- Fixed upper bearing of a vertical ball screw; takes all its thrust, 680 N up or down.
- Datum: x = y = 0 on the screw's axis, z = 0 at the block's underside.
- Bearings: a matched pair, 8 x 22 x 7 each, put in from above. Outer rings are clamped by a sheet plate with M3 screws at x ±14, y ±11.
- Mounting plate: face at y 31, with 5 mm dowels standing 6 out at x ±6, z 9, and M4 screws from behind at x ±14, z 9.
- The 12 mm screw passes below the bearings.
- Neighbours at x -22 and y -22.
- 400 a year.

Both thrust directions have to end in the outer rings: downward on a shoulder, upward on the clamp plate. The 22 mm seat is bored 13.7 deep from above. The pair is 14 high and so stands 0.3 proud, which makes the plate press on the rings and not on the block. Below it a 16 mm bore leaves a shoulder 3 mm wide and 4.3 thick, and passes the screw.

The block is milled from 6061, 40 x 50 x 18 mm, with 2 and 3 mm to its neighbours. Thrust at 31 mm from the plate tips it with 21 N m. The M4 screws sit 9 mm from the edge, so each carries about 1.2 kN, within a normal M4 preload. Their threads are 8 deep.

One dowel enters a round hole and the other a slot of 6 x 5.03 mm, so the scatter of their spacing can't keep the block off.

The part in build123d (millimetres):

```python
"""Bearing block."""

from build123d import *

UP, DOWN = Vector(0, 0, 1), Vector(0, 0, -1)
FRONT = Vector(0, -1, 0)


def grid(xs, ys, zs):
    """Every point with one of these x, y and z; a single number stands for itself."""
    xs, ys, zs = (v if isinstance(v, (list, tuple)) else [v] for v in (xs, ys, zs))
    return [Vector(x, y, z) for x in xs for y in ys for z in zs]


def pair(half, middle=0):
    return [middle - half, middle + half]


def shifted(spots, way, by):
    return [spot + way * by for spot in spots]


PITCH = {3: 0.5, 4: 0.7, 5: 0.8, 6: 1, 8: 1.25}  # ISO metric coarse
LEAD_IN, RUNNING_PLAY = 0.5, 0.03
DOWEL_D = 5
DOWEL_L = 12
DOWEL_SLOT = (6, DOWEL_D + RUNNING_PLAY)  # takes up the scatter in the distance of two dowels: length, width
DOWEL_ROOM = DOWEL_L / 2 + 1  # depth of a blind hole or slot for a dowel's free end
SCREW_Y = -31
SCREW_BEARING = (8, 22, 7, 12.5)  # 608 and 708: bore, outside, width, inner ring
SUPPORT_W, SUPPORT_NOSE, SUPPORT_SHOULDER, SUPPORT_BORE = 40, 19, 4, 16
BEARING_BLOCK_H = SUPPORT_SHOULDER + 2 * SCREW_BEARING[2]
TOP_SHOULDER = SUPPORT_SHOULDER + 0.3
SUPPORT_SCREW_X, SUPPORT_DOWEL_X = 14, 6
RETAINER_SCREWS = grid(pair(14), pair(11), 0)


def facing(spot, way):
    return Plane(spot, z_dir=way).location


def boss(spots, way, d, length, mode=Mode.ADD):
    with Locations(*[facing(spot, way) for spot in spots]):
        Cylinder(d / 2, length, align=(Align.CENTER, Align.CENTER, Align.MIN), mode=mode)


def drill(spots, way, d, depth):
    boss(spots, way, d, depth, Mode.SUBTRACT)


def seat(spots, way, d, depth):
    """A bored seat with its lead-in."""
    drill(spots, way, d, depth)
    with Locations(*[facing(spot, way) for spot in spots]):
        Cone(d / 2 + LEAD_IN, d / 2, LEAD_IN, align=(Align.CENTER, Align.CENTER, Align.MIN), mode=Mode.SUBTRACT)


def hole_and_slot(spots, way, hole_depth, slot_depth):
    """For a pair of dowels: a reamed hole places the piece, and a slot that points at the hole keeps it from turning."""
    first, second = spots
    seat([first], way, DOWEL_D, hole_depth)
    for flare, depth, taper in ((0, slot_depth, 0), (LEAD_IN, LEAD_IN, 45)):
        with BuildSketch(Plane(second, x_dir=second - first, z_dir=way)) as slot:
            SlotOverall(*[side + 2 * flare for side in DOWEL_SLOT])
        extrude(slot.sketch, depth, taper=taper, mode=Mode.SUBTRACT)


def blind_tap(spots, way, size, depth):
    """A thread of that depth, in a hole drilled three pitches deeper."""
    drill(spots, way, size, depth)
    drill(spots, way, round(size - PITCH[size] + 0.001, 1), depth + 3 * PITCH[size])


def support_holes(x, height):
    """Where a block on the ball screw's axis meets the back plate."""
    return grid(pair(x), -SCREW_Y, height / 2)


def support_body(width, nose, height):
    """A block round the ball screw's axis, on two dowels and screwed to the back plate from behind."""
    with BuildSketch() as plan:
        with Locations((0, -nose)):
            Rectangle(width, nose - SCREW_Y, align=(Align.CENTER, Align.MIN))
        fillet(plan.vertices().group_by(Axis.Y)[0], 3)
    extrude(plan.sketch, height)
    blind_tap(support_holes(SUPPORT_SCREW_X, height), FRONT, 4, 8)
    hole_and_slot(support_holes(SUPPORT_DOWEL_X, height), FRONT, DOWEL_ROOM, DOWEL_ROOM)


with BuildPart() as housing:
    support_body(SUPPORT_W, SUPPORT_NOSE, BEARING_BLOCK_H)
    seat(grid(0, 0, BEARING_BLOCK_H), DOWN, SCREW_BEARING[1], BEARING_BLOCK_H - TOP_SHOULDER)
    drill(grid(0, 0, 0), UP, SUPPORT_BORE, TOP_SHOULDER)
    blind_tap(shifted(RETAINER_SCREWS, UP, BEARING_BLOCK_H), DOWN, 3, 6.5)

result = housing.part
```
